Two aluminium tubes in a drone's boom have to be joined end to end by welding. The front one is 50 x 1.2 mm and ends at station 1735. The rear one is 40 x 1.2 mm and starts at 1747. Both are 6061, on one axis.

The tail hangs on the rear tube and bends this joint with up to 70 N m. A 5 mm cable must pass through the middle. The tubes' raw bores vary a little, so allow 0.3 mm on diameter. The joint has to hold both tubes in line while they are welded, since the tail slides onto two booms at once and won't forgive a crooked one. A fairing surrounds it, at least 31 mm from the axis. Quantity is 120 a year.

I make a hollow ring with a tenon at each end, turned from 6061 so that it welds to both tubes. The tenons are 47.3 and 37.3 mm in diameter and 12 mm long. They centre the tubes before welding, and small chamfers help them in. They don't keep them straight by themselves: 0.3 mm of play over 12 mm lets a tube lean by 1.4°, which is 7 mm at the far end of the rear one, 279 mm on. So both tubes are welded in a jig: they lie clamped in four equal 90° V-blocks, two under each tube, until the welds are cold. The blocks stand on one flat bed, which lines them up in height, and against one straight edge, which lines them up sideways. The rear tube's blocks are packed up by 7.1 mm, since its radius is 5 mm less, and stand 200 mm apart. An error of 0.1 mm between those two then leans the tube by only 0.14 mm over its length.

Between the tubes the outside has a 3 mm land at 50 mm, a short cone, and a 3 mm land at 40 mm. Each weld then joins two equal diameters, with solid metal behind it.

The smaller tube is the weak place. Its section modulus is 1.38 cm³, so 70 N m gives 51 MPa, about half of what 6061 holds beside a weld. The reducer's own wall is over 3 mm at the lands, so it is stronger than the tube.

It is bored through, tapering with the outside, to leave 2 mm walls in the tenons. That saves mass far behind the wing, and the narrow end is still 33 mm wide for the cable.

The part in build123d (millimetres):

```python
"""Spine reducer."""

from functools import cache
from build123d import *

FIT = 0.3
SPINE, TAIL_SPINE, SPINE_TENON, REDUCER_WALL, REDUCER_LAND = (50, 1.2, 272, 1735), (40, 1.2, 1747, 2026), 12, 2, 3
LEAD_IN = 0.5
TENON_D, TAIL_TENON_D = (d - 2 * wall - FIT for d, wall, *_ in (SPINE, TAIL_SPINE))


@cache
def make_spine_reducer():
    """Its tenons centre both tubes, and a jig keeps them in line until they are welded. Its z is the station along their axis"""
    (wide, *_, first), (narrow, _, last, _) = SPINE, TAIL_SPINE
    big, small, start, end = TENON_D / 2, TAIL_TENON_D / 2, first - SPINE_TENON, last + SPINE_TENON
    return turned([(big - REDUCER_WALL, start), (big - LEAD_IN, start), (big, start + LEAD_IN), (big, first), (wide / 2, first), (wide / 2, first + REDUCER_LAND), (narrow / 2, last - REDUCER_LAND),
                   (narrow / 2, last), (small, last), (small, end - LEAD_IN), (small - LEAD_IN, end), (small - REDUCER_WALL, end), (small - REDUCER_WALL, last - REDUCER_LAND), (big - REDUCER_WALL, first)])


def turned(profile):
    """A profile of (radius, z), turned about z."""
    with BuildPart() as part:
        with BuildSketch(Plane.XZ):
            Polygon(*profile, align=None)
        revolve(axis=Axis.Z)
    return part.part


result = make_spine_reducer()
```
